Please design the floor of a welded diesel tank on a small tracked machine. It closes the tank and also holds it down.

The tank's 3 mm walls stand on it, 325 mm long and 140 mm wide outside. Measure from the front corner of the tank's inboard side. The tank rests on a flat steel shelf with two M10 threads, 25 mm inboard of the tank, 30 and 275 mm from the front. Nothing can be bolted outboard. A G1/2 drain coupling is welded underneath, 275 mm from the front and 65 mm outboard; the shelf has a 44 mm hole there. A grille stands across the machine 320 mm from the front, and comes within 15 mm of the tank's side.

Full, with all that is mounted on it, the tank weighs 30 kg, centred 210 mm up. Reckon with 3 g sideways. We build 20 a year.

All the holding down happens on one side, so the floor has to be a foot as well. I let it run 50 mm inboard of the tank, with two 11 mm holes for the M10 bolts.

A 3 g jolt is 900 N at 210 mm, or 189 N·m, and it bends the floor where the tank's wall meets the foot. Over 306 mm of 6 mm plate that is 189,000 / 1836 = 103 MPa. Plate of 3 mm, like the walls, would see four times as much and yield.

S235 is enough, welds tight and cuts cheaply by laser. The foot stops 306 mm from the front, so it stays 14 mm clear of the grille, while the floor under the tank runs the full 325 mm. The drain gets a 22 mm hole. The foot's free corners are rounded to 10 mm, the cut edges are broken by 0.3 mm, and the whole tank is powder-coated after welding.

CAD program (CadQuery, mm):

```python
"""Fuel tank floor. The front corner of the tank's inboard side lies at x = 480, y = 215; x runs rearward, y outboard, and the underside lies on z = 0."""

import cadquery as cq

CLEAR = {3: 3.4, 4: 4.5, 6: 6.6, 8: 9, 10: 11, 12: 13.5, 16: 17.5}  # ISO 273 clearance holes
EDGE_BREAK = 0.3  # on all cut edges but those of the bolt holes
PIPE = {"1/4": (13.16, 22, 14, 7), "3/8": (16.66, 27, 17, 10), "1/2": (20.96, 32, 22, 12), "1": (33.25, 45, 34, 25)}
FRAME_REAR = 790
TANK_Y = (215, 355)
TANK_FLOOR_T = 6
TANK_FOOT_Y = 165
TANK_BOLT_Y = 190
TANK_BOLT_X = (230, 510, 755)
DRAIN = (755, 280)
FUEL_X = (480, 805)

rear = min(FUEL_X[1], FRAME_REAR - 4)

result = (
    cq.Workplane("XY")
    .polyline([
        (FUEL_X[0], TANK_FOOT_Y),
        (rear, TANK_FOOT_Y),
        (rear, TANK_Y[0]),
        (FUEL_X[1], TANK_Y[0]),
        (FUEL_X[1], TANK_Y[1]),
        (FUEL_X[0], TANK_Y[1]),
    ])
    .close()
    .moveTo(*DRAIN)
    .circle(PIPE["1/2"][2] / 2)
    .extrude(TANK_FLOOR_T)
    .faces("<Y")
    .edges("|Z")
    .fillet(10)
    .faces("|Z")
    .edges()
    .chamfer(EDGE_BREAK)
    # bolt holes, left sharp
    .faces(">Z")
    .workplane(origin=(0, 0, 0))
    .pushPoints([(at, TANK_BOLT_Y) for at in TANK_BOLT_X[1:]])
    .hole(CLEAR[10])
)
```
